What stops a circuit board from ever touching a foil battery? In our small quadcopter that is this part's whole job, 100,000 times a year.

The pouch is 17 x 22 mm in plan with edges and corners rounded at 1.2 mm, and its top face is the datum. The board's underside, which is smooth over the pouch, is 1.5 mm above it. A soft pad, 14 x 18 x 1 mm, is stuck on top of your part, centred, and the pouch may swell by 0.7 mm over its life. Take no more than 0.2 mm of the height. The craft vibrates in flight and lands hard, and the part must stay put without help from the board. It sees up to 4.2 V.

At 4.2 V the electrical demand is slight. The part has to resist rubbing and take little height. PET film 0.1 mm thick does both: it is tough for its thickness and leaves 1.4 mm below the board for the pad and the swelling.

The sheet is 14.4 x 19.4 mm, which covers the flat of the pouch's top to within 0.1 mm of its edges, because the soft pad alone leaves a border of 0.3 to 0.8 mm of that flat uncovered. The corners are cut at 1.5 mm, so that no sharp point is there to lift.

A sheet of the pouch's full plan, 17 x 22 mm, would be too large. The pouch's top edges are rounded too, so only 14.6 x 19.6 mm is flat, and a rim of film 1.2 mm wide would stand out all round with its adhesive bare, to be caught and lifted when the cell is put in. At 14.4 x 19.4 mm the pad still lies wholly on the sheet, and the foil beyond it curves down and away from the smooth board.

The film is self-adhesive, which holds it on the pouch and gives the pad a clean face to stick to. A plain outline like this is cut with a steel-rule die.

The model, in build123d:

```python
"""Insulator."""

from build123d import *

cell_w = 17
cell_l = 22
film_t, sheet_corner_r = 0.1, 1.5
film_inset = 1.3  # clears the pouch's 1.2 mm edge rounding, so that all the adhesive lies on the flat

with BuildPart() as p:
    with BuildSketch():
        RectangleRounded(cell_w - 2 * film_inset, cell_l - 2 * film_inset, sheet_corner_r)
    extrude(amount=film_t)

result = p.part
```
